A microscope's fine-focus shaft, 3 mm in diameter, needs the gear that starts a greased reduction train inside the coarse knob; 1,000 are made a year. Measured outward along the shaft from the end of a tube around it (6 mm outside, 3.4 mm bore), the wheel to be driven lies at 4.1 to 5.6 mm, with 40 teeth of module 0.4, a profile shift of -0.3 and its axis 10.4 mm away; a second wheel, which mustn't be touched, lies at 2.1 to 3.6 mm and comes within 2.1 mm of the shaft's axis; from 5.7 mm on, the room is 6.5 mm across, and a thrust washer closes it at 7.7 mm. A spring holds the gear against this washer with 8 N, which a careless 10 N push on the knob overcomes, and the teeth pass at most 5 N mm.

The centre distance fixes the tooth count: 2 x 10.4/0.4 - 40 = 12. A shift of +0.3 matches the wheel's -0.3, and it is just above the 0.298 at which 12 teeth stop being undercut.

I hob it from turned 303 bar. The tooth load is only 5/2.4 = 2.1 N, so the steel needs no hardening. The 3.02 mm bore leaves 0.01 mm all round for solder on the shaft.

The teeth run from the driven wheel's near face to the thrust washer, 3.6 mm. Below them a 3.95 mm neck passes the second wheel with about 0.14 mm to spare. It is thinner than the 4.04 mm root circle, so the hob runs out freely.

The neck ends 0.2 mm short of the tube. If someone pushes the knob in, the neck meets the tube before the teeth can cross the 0.5 mm gap to the second wheel.

CAD program (build123d, mm):

```python
"""Fine pinion. z runs outward along the shaft; the tube ends at z = 8.8 (DISC_Z)."""

from math import acos, cos, pi, radians, sin, tan
from build123d import *

CUT = Mode.SUBTRACT
UP = Rot(0, 0, 0)
ROD = 3
GEAR_M = 0.4
PINION_TEETH = 12
SHIFT = 0.3
BACKLASH = 0.03
GEAR_STEP = 2
FLOAT = 0.1
DISC_Z = 8.8
THRUST_Z = 16.5
GEAR_Z = [DISC_Z + FLOAT + k * GEAR_STEP for k in (2, 1, 0)]


def rounds(*steps, at=UP, mode=Mode.ADD):
    """Cylinders (d, z0, z1) on the z axis of a place."""
    for d, z0, z1 in steps:
        with Locations(at * Pos(0, 0, (z0 + z1) / 2)):
            Cylinder(d / 2, abs(z1 - z0), mode=mode)


def teeth(module, count, z0, z1, shift=0):
    """A 20 degree involute gear with a tooth on +x."""
    pitch, angle = module * count / 2, radians(20)
    base, root, tip = pitch * cos(angle), pitch + module * (shift - 1.25), pitch + module * (shift + 1)
    start = max(base, root)
    half = (pi * module / 2 + 2 * shift * module * tan(angle) - BACKLASH) / (2 * pitch) + tan(angle) - angle

    def flank(k, side, r):
        roll = acos(min(base / r, 1))
        a = 2 * pi * k / count + side * (half - tan(roll) + roll)
        return r * cos(a), r * sin(a)

    with BuildSketch(Plane.XY.offset(z0)) as outline:
        with BuildLine():
            edges = []
            for k in range(count):
                for side in (-1, 1):
                    edges.append(Edge.make_three_point_arc(*[flank(k, side, r) for r in (start, (start + tip) / 2, tip)]))
                    if root < base:
                        edges.append(Edge.make_line(flank(k, side, root), flank(k, side, base)))
                edges += [Edge.make_line(flank(k, -1, tip), flank(k, 1, tip)), Edge.make_line(flank(k, 1, root), flank(k + 1, -1, root))]
            add(Wire(edges))
        make_face()
    extrude(outline.sketch, z1 - z0, dir=(0, 0, 1))


with BuildPart() as pinion:
    teeth(GEAR_M, PINION_TEETH, GEAR_Z[0], THRUST_Z, SHIFT)
    rounds((3.95, DISC_Z + 2 * FLOAT, GEAR_Z[0]))
    rounds((ROD + 0.02, DISC_Z, THRUST_Z), mode=CUT)

result = pinion.part
```
